All supply lines enter a robot's base through this panel. 1,500 a year; damp, with spray.

Seen from outside: x right from the centre line, z up from the floor, in mm.
- Base opening: x ±44, z 27 to 186. M4 threads around it at x ±50, z 24, 79, 133 and 188. A 1 mm nitrile gasket lies between.
- Power connector at (0, 76): body 34 × 59, flange 43 × 93, four M4 screws at x ±16, z 34.5 and 117.5, driven from outside.
- Two round inlets with M16 bodies at (±26, 143).
- Push button M7 at (0, 143).
- Four air unions M12 at x ±10 and ±30, z 172.
- Inside, an earth bar on two M4 screws at x -32, z 39 and 113. It needs bare metal contact.
- Plugs are pushed and pulled by hand.

Six M4 screws have to hold in the panel itself, with no loose nuts to reach behind it. That sets the thickness. In 4.76 mm steel an M4 thread has nearly seven turns, where 3 mm would give four. The same stiffness keeps the gasket pressed between screws 55 mm apart at the sides and 100 mm apart at top and bottom, and stops the panel from flexing when a plug is pulled.

The outline is 112 × 182 mm with 8 mm corners, which leaves a band 11 to 12 mm wide round the opening, with the screws in its middle. The power cut-out is 35 × 60 mm, and the holes for inlets, button and air unions are 0.2 mm over their threads. S235 is laser-cut, then drilled and tapped. Powder coat keeps off rust and is masked where the earth bar sits. The six M4 threads are plugged for coating, as powder would fill them. All six run right through the panel: the earth bar's two come out clear of the power connector's flange, and spray can creep in under the heads of the connector's four. So all six screws go in with thread locker, which seals them against spray.

CAD program (FreeCAD, mm):

```python
"""Connector plate, drawn flat and seen from outside: x runs right from the centre line, y is the height above the floor, and z = 0 is the inner face.

Places called (y, z) below are that x and that height.
"""

import math
import FreeCAD as App
import Part
from FreeCAD import Vector

THICK_SHEET = 4.76
CLEARANCE = {2.5: 2.9, 3: 3.4, 4: 4.5, 5: 5.5, 6: 6.6, 12: 13.5}
REAR_SCREWS = [(y, z) for y in (-50, 50) for z in (24, 79, 133, 188)]
REAR_PLATE = (-56, 56, 15, 197)
AIR_PORTS = {f"air {n}": (y, 172) for n, y in enumerate((-30, -10, 10, 30), 1)}  # the last two are spare, and plugged
REAR_PORTS = {"power": (0, 76), "signal": (-26, 143), "user": (26, 143), "brakes": (0, 143), **AIR_PORTS}
PORT_HOLES = {"signal": 16.2, "user": 16.2, "brakes": 7.2, **dict.fromkeys(AIR_PORTS, 12.2)}
POWER_CUT_OUT = (35, 60)
POWER_SOCKET_SCREWS = (16, 41.5)
EARTH_BAR_AT = (-32, 76)
EARTH_BAR_SPAN = 74


def polar(radius, angle):
    return radius * math.cos(math.radians(angle)), radius * math.sin(math.radians(angle))


def bolt_circle(diameter, count, start=0):
    return [polar(diameter / 2, start + 360 * k / count) for k in range(count)]


def corners(u, v, centre=(0, 0)):
    return [(centre[0] + a * u, centre[1] + b * v) for a, b in ((1, 1), (-1, 1), (-1, -1), (1, -1))]


def rounded_box(u0, u1, v0, v1, radius, thickness):
    box = Part.makeBox(u1 - u0, v1 - v0, thickness, Vector(u0, v0, 0))
    upright = [e for e in box.Edges if e.BoundBox.ZLength > thickness / 2]
    return box.makeFillet(radius, upright)


EARTH_BAR_HOLES = bolt_circle(EARTH_BAR_SPAN, 2, 90)
REAR_TAPS = corners(*POWER_SOCKET_SCREWS, REAR_PORTS["power"]) + [(EARTH_BAR_AT[0], EARTH_BAR_AT[1] + v) for _, v in EARTH_BAR_HOLES]


def holes(points, diameter, thickness):
    """Round holes through a sheet."""
    return [Part.makeCylinder(diameter / 2, thickness, Vector(x, y, 0)) for x, y in points]


(y, z), (width, height) = REAR_PORTS["power"], POWER_CUT_OUT
cut_outs = [rounded_box(y - width / 2, y + width / 2, z - height / 2, z + height / 2, 2, THICK_SHEET)]
for port, d in PORT_HOLES.items():
    cut_outs += holes([REAR_PORTS[port]], d, THICK_SHEET)
cut_outs += holes(REAR_SCREWS, CLEARANCE[4], THICK_SHEET)
cut_outs += holes(REAR_TAPS, 4, THICK_SHEET)

result = rounded_box(*REAR_PLATE, 8, THICK_SHEET).cut(cut_outs)
Part.show(result)
```
